The front sensors of a driverless vehicle, about 1 kg in all, need a common seat that keeps a laser scanner level within 0.5 degrees. From a datum on the floor plate midway between two tapped M5 holes 370 mm apart across the vehicle, the seat's top is 88 mm up; the scanner (0.62 kg, M4 on a 60 mm square) is centred 39 mm rearward, a docking camera stands on two M4 screws 13 mm forward and 18 mm to each side, a depth camera hangs below from two M4 screws 31 mm forward and 38 mm to each side, and a radio and a loudspeaker, each 36 x 62 mm, have M4 screws 108.5 and 144.5 mm out on either side. The body's skin is 45.5 mm forward, caster openings of 72 mm radius lie 98 mm rearward and 150 mm to each side, and 150 are needed a year.

All five units mount at one level over two distant screws, which suits a hat-shaped bridge. It is laser-cut from 3 mm S235, bent four times and painted.

The strip is 38 mm wide, enough for the 36 mm radio and loudspeaker. Its legs stand 336 mm apart over the outside, and its feet run 27 mm outward, clear of the caster openings.

In the middle the strip widens to a table 100 mm across, from 43 mm forward to 80 mm rearward. It takes all four scanner screws and both cameras, and stays 2.5 mm behind the skin.

The scanner sits 39 mm behind the strip's centre line and twists it. Its 6.1 N gives 0.24 N m, shared by two arms of 118 mm. That tilts it about 0.03 degrees, far inside the limit.

The sensor holes are 4.5 mm for M4 screws, and each foot has one 5.5 mm hole.

The part in CadQuery (millimetres):

```python
"""Sensor bridge, drawn where it stands in the vehicle: x = 0 is the drive wheels' axis, z = 0 the ground, and forward is -x.

The brief's datum on the floor plate lies at (-413, 0, 26).
"""

import cadquery as cq

BOTH = (-1, 1)
CLEAR = {3: 3.4, 4: 4.5, 5: 5.5, 6: 6.6, 8: 9, 10: 11}  # clearance holes

LIDAR_X = -374
VENT_Y = (97, 156)
BASE_Z = 18
BASE_T = 8
FLOOR = BASE_Z + BASE_T
BRIDGE_Z, BRIDGE_T, BRIDGE_X, BRIDGE_Y, BRIDGE_FOOT = 114, 3, (-432, -394), 168, 27
BRIDGE_TABLE = ((-456, -333), (-50, 50))
BRIDGE_MID = sum(BRIDGE_X) / 2
BRIDGE_SCREWS = [(BRIDGE_MID, s * 185) for s in BOTH]
LIDAR_SCREWS = [(LIDAR_X + a * 30, b * 30) for a in BOTH for b in BOTH]
CAMERA_X, DOCKING_SCREW, DEPTH_SCREW = -456, (30, 18), (12, 38)
POD_Y, POD_SCREW = sum(VENT_Y) / 2, 18


def mirrored(half):
    """An outline from its half on the +x side."""
    return half + [(-x, y) for x, y in half[::-1]]


def bends(*heights):
    """Picks the bends' edges at the given heights, leaving out the ends of the feet."""
    return lambda e: abs(e.Center().y) < BRIDGE_Y + 1 and any(abs(e.Center().z - z) < 0.01 for z in heights)


CAMERA_SCREWS, DEPTH_SCREWS = ([(CAMERA_X + x, s * y) for s in BOTH] for x, y in (DOCKING_SCREW, DEPTH_SCREW))
POD_SCREWS = [(BRIDGE_MID, s * POD_Y + e * POD_SCREW) for s in BOTH for e in BOTH]

half = [
    (BRIDGE_Y - BRIDGE_T, BRIDGE_Z - BRIDGE_T),
    (BRIDGE_Y - BRIDGE_T, FLOOR),
    (BRIDGE_Y + BRIDGE_FOOT, FLOOR),
    (BRIDGE_Y + BRIDGE_FOOT, FLOOR + BRIDGE_T),
    (BRIDGE_Y, FLOOR + BRIDGE_T),
    (BRIDGE_Y, BRIDGE_Z),
]
bridge = (
    cq.Workplane("YZ", origin=(BRIDGE_X[0], 0, 0))
    .polyline(mirrored(half))
    .close()
    .extrude(BRIDGE_X[1] - BRIDGE_X[0])
    .edges("|X")
    .filter(bends(FLOOR, BRIDGE_Z))
    .fillet(2 * BRIDGE_T)
    .edges("|X")
    .filter(bends(FLOOR + BRIDGE_T, BRIDGE_Z - BRIDGE_T))
    .fillet(BRIDGE_T)
)

top = cq.Workplane("XY", origin=(0, 0, BRIDGE_Z))
(x0, x1), (y0, y1) = BRIDGE_TABLE
table = (
    top.center((x0 + x1) / 2, (y0 + y1) / 2)
    .rect(x1 - x0, y1 - y0)
    .extrude(-BRIDGE_T)
    .edges("|Z")
    .fillet(6)
)

result = (
    bridge.union(table)
    .copyWorkplane(cq.Workplane("XY", origin=(0, 0, BRIDGE_Z)))
    .pushPoints(BRIDGE_SCREWS)
    .hole(CLEAR[5])
    .copyWorkplane(cq.Workplane("XY", origin=(0, 0, BRIDGE_Z)))
    .pushPoints(LIDAR_SCREWS + CAMERA_SCREWS + DEPTH_SCREWS + POD_SCREWS)
    .hole(CLEAR[4])
)
```
